This is the left upright of a colonial-style wooden bedside cabinet. It carries the cross pieces listed here and is seen from outside. Measure from its inner face, its front edge (y) and the floor (z).

- Below: a wooden foot 26 mm thick, grain front to back, top at z 70; the side may be no thicker. Above: a top board, underside at z 858, front edge at y 28, which must overhang the side.
- Shelf (z 574 to 594) and cupboard floor (z 81 to 101), both wood with the grain from side to side, ending at y 285; each brings 75 N. The top brings 100 N.
- Rails: 40 x 26 mm, centred at y 75 and y 265, z 845; 55 x 20 mm, y 0 to 55, z 479 to 499.
- Drawer runner: y 56 to 281, centred at z 491.5. Drawer glide: y 3 to 53, on the lower rail.
- Back panel, 4 mm thick, front face at y 285, reaching 9.5 mm past the inner face.
- Magnetic catch: screws at y 24, z 369 and 401.
- Books above the shelf should be easy to reach.
- Dry winters, damp summers. 1,200 a year.

The side has to hold many pieces without any joint showing outside. I use edge-glued beech, 20 mm thick and 290 mm deep, cut on a router. The 8 mm dowel holes for the rails go 16.5 mm deep and leave 3.5 mm of wood.

Shelf and floor sit in housings 8 mm high and 8.5 mm deep. These stop short of the front edge, so the joint stays hidden. The boards swell from front to back as the side does, so they can be glued in.

Above the shelf the front edge is cut back in a scroll, to y 128 at the deepest. That opens the bay to a hand from the side and still leaves 162 mm of board. It returns to y 46 at the top, 18 mm behind the top's edge. The front edges are rounded to 3 mm.

A rebate 10 mm wide and 5 mm deep takes the back. Two dowels near the middle and two screws further out, driven up through the foot, hold the side, so it can move on a foot whose grain runs the other way.

The model, in FreeCAD:

```python
"""Left side."""

import math

import FreeCAD as App
import Part
from FreeCAD import Vector

HEIGHT = 880
BOARD = 20
DEPTH = 290
FIT = 0.2
GAP = 1
GLUE_ROOM = 0.5
EDGE_R = 3
TOP_T = 22
SIDE_TOP = HEIGHT - TOP_T
FOOT_H = 70
SCROLL = [(0, 598, 4), (33, 603, 28), (54, 648, 38), (128, 684, 84), (128, 794, 40),
          (82, 798, 4), (70, 814, 8), (46, 818, 12), (46, SIDE_TOP)]
SHELF_Z = 574
BACK_T, BACK_LAP = 4, 10
BACK_Y = DEPTH - BACK_T - GAP
TONGUE, TONGUE_R = 8, 7  # square tongues in stopped housings, and the radius at their ends
SHELF_TONGUE, FLOOR_TONGUE = 230, 116
RAIL_W, RAIL_H, TOP_RAIL_Y = 40, 26, 75
RAIL_Z, BACK_RAIL_Y = SIDE_TOP - RAIL_H / 2, BACK_Y - RAIL_W / 2
MID_Z = 489
MID_W = 55
BASE_TOP = 80
FLOOR_Z = BASE_TOP + GAP
DOWEL_D, DOWEL_L = 8, 32
DOWEL_DEPTH = DOWEL_L / 2 + GLUE_ROOM
PILOT = {3: 2.1, 3.5: 2.5, 4: 2.8}
PILOT_DEPTH = 16
FOOT_PILOT_DEPTH = 31
RAIL_DOWELS, MID_DOWELS = [(-10, 0), (10, -3)], [(-16, 1), (12, -1)]  # staggered, so that a rail fits one way only
FOOT_DOWELS = [DEPTH / 2 + s * 32 for s in (-1, 1)]
FOOT_SCREWS = [DEPTH / 2 + s * 82 for s in (-1, 1)]
SIDE_DOWELS = [(rail_y + y, RAIL_Z + z) for rail_y in (TOP_RAIL_Y, BACK_RAIL_Y) for y, z in RAIL_DOWELS]
SIDE_DOWELS += [(MID_W / 2 + y, MID_Z + z) for y, z in MID_DOWELS]
MID_TOP = MID_Z + BOARD / 2
GLIDE_T = 3
GLIDE_L = 50
GLIDE_SUNK = 0.5
BOX_T = 12
BOX_Z = MID_TOP + GLIDE_T
GLIDE_HOLE = GLIDE_T + BOX_T / 2
FRONT_GLIDE_Y = EDGE_R + GLIDE_L / 2
RUNNER_HOLES = (32, 192)
RUNNER_Y, RUNNER_Z = MID_W + GAP, BOX_Z - GLIDE_SUNK - BOARD / 2  # just under the glides, so that only the drawer's heel rides on wood
CATCH_Y = 24
CATCH_Z = 385
CATCH_HOLES = (-16, 16)


def outline(corners):
    """A face through corners (u, v) or (u, v, radius), the first of them sharp."""
    points = [Vector(0, c[0], c[1]) for c in corners]
    edges = []
    end = points[0]
    for before, corner, point, after in zip(points, corners[1:], points[1:], points[2:] + points[:1]):
        if len(corner) == 2:
            edges.append(Part.LineSegment(end, point).toShape())
            end = point
            continue
        radius = corner[2]
        a = (before - point).normalize()
        b = (after - point).normalize()
        half = a.getAngle(b) / 2
        length = radius / math.tan(half)
        middle = point + (a + b).normalize() * (radius / math.sin(half) - radius)
        start = point + a * length
        edges.append(Part.LineSegment(end, start).toShape())
        end = point + b * length
        edges.append(Part.Arc(start, middle, end).toShape())
    edges.append(Part.LineSegment(end, points[0]).toShape())
    return Part.Face(Part.Wire(edges))


def side_outline():
    return outline([(0, FOOT_H), *SCROLL, (DEPTH, SIDE_TOP), (DEPTH, FOOT_H)])


def housing(length, z):
    """A round-ended housing in the inner face, centred on the depth and on z."""
    r = TONGUE / 2
    y1 = DEPTH / 2 - length / 2 + r
    y2 = DEPTH / 2 + length / 2 - r
    wire = Part.Wire([
        Part.LineSegment(Vector(0, y1, z - r), Vector(0, y2, z - r)).toShape(),
        Part.Arc(Vector(0, y2, z - r), Vector(0, y2 + r, z), Vector(0, y2, z + r)).toShape(),
        Part.LineSegment(Vector(0, y2, z + r), Vector(0, y1, z + r)).toShape(),
        Part.Arc(Vector(0, y1, z + r), Vector(0, y1 - r, z), Vector(0, y1, z - r)).toShape(),
    ])
    return Part.Face(wire).extrude(Vector(-(TONGUE + GLUE_ROOM), 0, 0))


def side_holes(points, diameter, depth):
    """Holes in the inner face at points (y, z)."""
    return [Part.makeCylinder(diameter / 2, depth, Vector(0, y, z), Vector(-1, 0, 0)) for y, z in points]


def foot_holes(ys, diameter, depth):
    """Holes up into the bottom edge."""
    return [Part.makeCylinder(diameter / 2, depth, Vector(-BOARD / 2, y, FOOT_H)) for y in ys]


# the inner face lies at x = 0
part = side_outline().extrude(Vector(-BOARD, 0, 0))

# round the front edges of both faces
front_edges = []
for edge in part.Edges:
    c = edge.CenterOfMass
    on_face = abs(c.x + BOARD / 2) > 1
    if on_face and FOOT_H + 1 < c.z < SIDE_TOP - 1 and c.y < DEPTH - 1:
        front_edges.append(edge)
part = part.makeFillet(EDGE_R, front_edges)

# housings
part = part.cut([
    housing(SHELF_TONGUE + 2 * TONGUE_R + TONGUE, SHELF_Z + TONGUE / 2),
    housing(FLOOR_TONGUE + 2 * TONGUE_R + TONGUE, FLOOR_Z + BOARD - TONGUE / 2 + FIT),
])

# rebate for the back
part = part.cut(
    Part.makeBox(2 * BACK_LAP, 2 * (DEPTH - BACK_Y), HEIGHT, Vector(-BACK_LAP, BACK_Y, 0))
)

# holes in the inner face
part = part.cut(
    side_holes(SIDE_DOWELS, DOWEL_D, DOWEL_DEPTH)
    + side_holes([(RUNNER_Y + y, RUNNER_Z) for y in RUNNER_HOLES], PILOT[3.5], PILOT_DEPTH)
    + side_holes([(FRONT_GLIDE_Y, MID_TOP + GLIDE_HOLE)], PILOT[3], PILOT_DEPTH)
    + side_holes([(CATCH_Y, CATCH_Z + z) for z in CATCH_HOLES], PILOT[3], PILOT_DEPTH)
)

# holes for the foot
part = part.cut(
    foot_holes(FOOT_DOWELS, DOWEL_D, DOWEL_DEPTH)
    + foot_holes(FOOT_SCREWS, PILOT[4], FOOT_PILOT_DEPTH)
)

result = part
Part.show(result)
```
